The bonnet of our toy carrier gets a dummy searchlight, and it must pass for a polished metal lamp.

It stands on a polystyrene pedestal with a flat top 8.6 mm across. Take that top as the datum. In its middle is a 3.1 mm hole, about 4 mm deep and open below. The beam points straight ahead, level with the floor.

A clear polystyrene lens closes the front. It is 14.6 mm across with a flat back, 1.2 mm thick at its edge and 2.4 mm in the middle. It should sit in the lamp, not on it, and the lamp should look deep behind it.

There is no bulb and no wire. Children will take hold of it. Indoor use, 50,000 a year.

A metal look on a moulded piece means plating, and ABS takes bright chrome well. So the lamp is ABS, plated after moulding.

The drum is 17.6 mm across. That leaves about 1.1 mm of rim round the lens, which drops 1.4 mm deep into a 14.7 mm seat and rests on a narrow ledge. It is glued there with a clear light-curing adhesive that grips chrome, since a loose lens is small enough to swallow. Behind the ledge the drum is hollow. This gives the lamp its depth and keeps thick plastic from sinking under the shiny skin.

A 5.4 mm stem carries the beam's axis 10.2 mm above the pedestal, so the drum clears it by 1.4 mm. Below the stem a 3 mm peg, 4.5 mm long, is cemented into the hole. The stem's shoulder sits on the pedestal and takes the push of a hand. Solvent cement does not bite on chrome, and a child could then pull the lamp off. So the peg and the underside of the shoulder must be masked before plating, and both are cemented as bare ABS.

The mould parts across the beam, through the middle of the stem, so drum, stem and peg need no slides.

The model, in FreeCAD:

```python
"""Searchlight. Its beam runs along +Z; the stem points to -X, which is down.

The origin is on the beam's axis, 10.2 above the pedestal's top.
"""

import FreeCAD as App
import Part
from FreeCAD import Vector

PEG_D = 3.0  # the cemented peg
SEARCHLIGHT_Z = 98.5
SEARCHLIGHT_D = 17.6
PEDESTAL_Z = 88.3
LENS_D, LENS_SEAT = 14.6, 3.4


def post(at, d, length, way):
    """A round post, d across."""
    return Part.makeCylinder(d / 2, length, Vector(*at), Vector(*way))


def turned(points):
    """An outline in radius, z, turned about Z."""
    outline = Part.makePolygon([Vector(x, 0, z) for x, z in points + points[:1]])
    return Part.Face(outline).revolve(Vector(0, 0, 0), Vector(0, 0, 1), 360)


r, stem = SEARCHLIGHT_D / 2, SEARCHLIGHT_Z - PEDESTAL_Z
lamp = turned([(0, -9.4), (1.4, -9.2), (2, -7.8), (5.4, -7.5), (6.2, -6.6), (6.4, -4.4), (r - 0.9, -4.2), (r - 0.2, -3.4), (r, 0),
               (r - 0.05, 1.6), (r - 0.3, 1.7), (r - 0.36, 4.3), (r - 0.6, 4.8), (0, 4.8)])
lamp = lamp.fuse(post((-r + 1, 0, 0), 5.4, stem - r + 1, (-1, 0, 0)))
lamp = lamp.fuse(post((-stem, 0, 0), PEG_D, 4.5, (-1, 0, 0)))
lamp = lamp.cut(turned([(0, -5.9), (4.4, -5.8), (4.8, -2.8), (6.6, -2.4), (6.8, LENS_SEAT), (LENS_D / 2 + 0.05, LENS_SEAT),
                        (LENS_D / 2 + 0.1, 5), (0, 5)]))

result = lamp.removeSplitter()
Part.show(result)
```
